Six of these posts hold the roof of a small quadcopter 25 mm above its main plate, so 1,500 are needed a year. Measured from either end face, an M3 screw enters by up to 6 mm, and printed mounts press over the post's length with hexagonal sleeves made for 5 mm across flats, which must also stop it turning. If the two posts nearest the action camera take its whole 65 N crash load, each sees about 33 N sideways at the top.

The sleeves ask for a 5 mm hexagon, so I start from drawn hexagon bar in 6061-T6 and only saw it, turn its ends, drill and tap. The flats also take a spanner while a screw is tightened.

Both ends are alike, so the post can't go in upside down. Each has 7.5 mm of M3 thread for a screw that enters 6 mm, in a hole drilled to 10 mm so that the tap has room. About 3.5 mm of solid metal remains between the drill points.

The corners are turned back to a 4.8 mm round face, which seats flat and leads into the sleeve. That is also the weakest section. Taken as a plain cantilever, 33 N x 25 mm / 9.2 mm³ = 90 MPa, well under the alloy's yield of about 240 MPa. The pieces are anodised.

The part in build123d (millimetres):

```python
"""Standoff."""

import math
from build123d import *

BAY_H = 25
POST_AF, POST_FACE, POST_THREAD, POST_DRILLED, M3_CORE = 5, 4.8, 7.5, 10, 2.5  # hexagon bar


def outline(corners, plane=Plane.XY):
    """A face from corners (x, y, radius), each rounded by a tangent arc."""
    points, turns = [Vector(x, y) for x, y, _ in corners], []
    for k, (here, (_, _, radius)) in enumerate(zip(points, corners)):
        back, on = (points[k - 1] - here).normalized(), (points[(k + 1) % len(points)] - here).normalized()
        half = math.radians(back.get_angle(on)) / 2
        if abs(half - math.pi / 2) > 1e-6:
            reach = radius / math.tan(half)
            turns.append((here + back * reach, here + (back + on).normalized() * radius * (1 / math.sin(half) - 1), here + on * reach))
    edges = []
    for (a, b, c), (after, _, _) in zip(turns, turns[1:] + turns[:1]):
        edges += [Edge.make_three_point_arc(a, b, c)] if (a - c).length > 1e-6 else []
        edges.append(Edge.make_line(c, after))
    face = Face(Wire(edges))
    return plane * (face if face.normal_at().Z > 0 else -face)


def section(points):
    """The half section (radius, z) of a round piece."""
    return outline([(*p, 0)[:3] for p in points], Plane.XZ)


height = BAY_H

point = M3_CORE / 2 / math.tan(math.radians(59))
end = [(0, POST_DRILLED + point), (M3_CORE / 2, POST_DRILLED), (M3_CORE / 2, POST_THREAD), (1.5, POST_THREAD), (1.5, 0), (POST_FACE / 2, 0), (POST_FACE / 2 + 0.6, 0.6)]
with BuildPart() as standoff:
    revolve(section(end + [(x, height - z) for x, z in reversed(end)]), Axis.Z)
    with BuildSketch():
        RegularPolygon(POST_AF / 2, 6, major_radius=False)
    extrude(amount=height, mode=Mode.INTERSECT)

result = standoff.part
```
